Each drive wheel of a floor cleaning robot is pressed down by a coil spring, and this part locates the spring's ends. One design should serve both ends: four per robot, 6,000 a year.

The spring is 36 mm outside and 30 inside, of 3 mm wire with closed ends, and pushes with up to 230 N. Its lower end stands on the top of a swinging arm only 25.4 mm wide. Its upper end bears on flat steel sheet. Both places have an M5 thread on the spring's axis. The arm tilts its seat by 14 degrees one way and 9 the other. The tyre's side passes 22 mm from the spring's axis. The place is wet and gritty, and nothing there should squeak or rust.

A flange carries the spring and a short plug centres it. I turn both from acetal rod, which doesn't rust and runs quietly against steel wire. The rod is 38.1 mm across and its skin stays as the flange's rim, so the part comes complete from one chucking. The rim reaches 19 mm from the axis, inside the tyre's 22.

The plug is 29 mm across in the 30 mm coil. Overall height is only 10 mm, with a 1.5 mm chamfer, so the coils can lean away from it as the arm tilts. A 5.5 mm bore takes the M5 screw.

On the narrow arm the flange overhangs at both sides. Spread round the coil, 230 N is 2.2 N/mm, acting 2 mm outside the plug. On a 3 mm flange that gives 6 × 4.4 / 9 = 3 MPa, which acetal carries for good.

The part in build123d (millimetres):

```python
"""Spigot. Seats and centres one end of a wheel spring."""

import math
from build123d import *

CLEAR = {3: 3.4, 4: 4.5, 5: 5.5, 6: 6.6}  # clearance holes
SPIGOT_D, SPIGOT_H, SPIGOT_FLANGE = 29, 10, (38.1, 3)


def outline(*corners):
    """A face through corners (u, v) or (u, v, radius)."""
    spots = [Vector(c[0], c[1]) for c in corners]
    ends, edges = [], []
    for k, (corner, p) in enumerate(zip(corners, spots)):
        a, b = (spots[k - 1] - p).normalized(), (spots[(k + 1) % len(spots)] - p).normalized()
        r, half = corner[2] if len(corner) > 2 else 0, math.radians(a.get_angle(b)) / 2
        ends.append((p + a * (r / math.tan(half)), p + b * (r / math.tan(half))))
        if r:
            edges.append(Edge.make_three_point_arc(ends[-1][0], p + (a + b).normalized() * (r / math.sin(half) - r), ends[-1][1]))
    edges += [Edge.make_line(ends[k - 1][1], ends[k][0]) for k in range(len(ends))]
    face = Face(Wire.combine(edges)[0])
    return face if face.normal_at().Z > 0 else -face


def turned(*profile, mode=Mode.ADD):
    """Feature: a profile of (diameter, z) or (diameter, z, radius), revolved about z."""
    with BuildSketch(Plane.XZ) as sketch:
        add(outline(*[(p[0] / 2, *p[1:]) for p in profile]))
    revolve(sketch.sketch, Axis.Z, mode=mode)


rim, high = SPIGOT_FLANGE
with BuildPart() as spigot:
    turned((CLEAR[5], 0), (rim, 0), (rim, high), (SPIGOT_D, high), (SPIGOT_D, SPIGOT_H - 1.5), (SPIGOT_D - 3, SPIGOT_H), (CLEAR[5], SPIGOT_H))

result = spigot.part
```
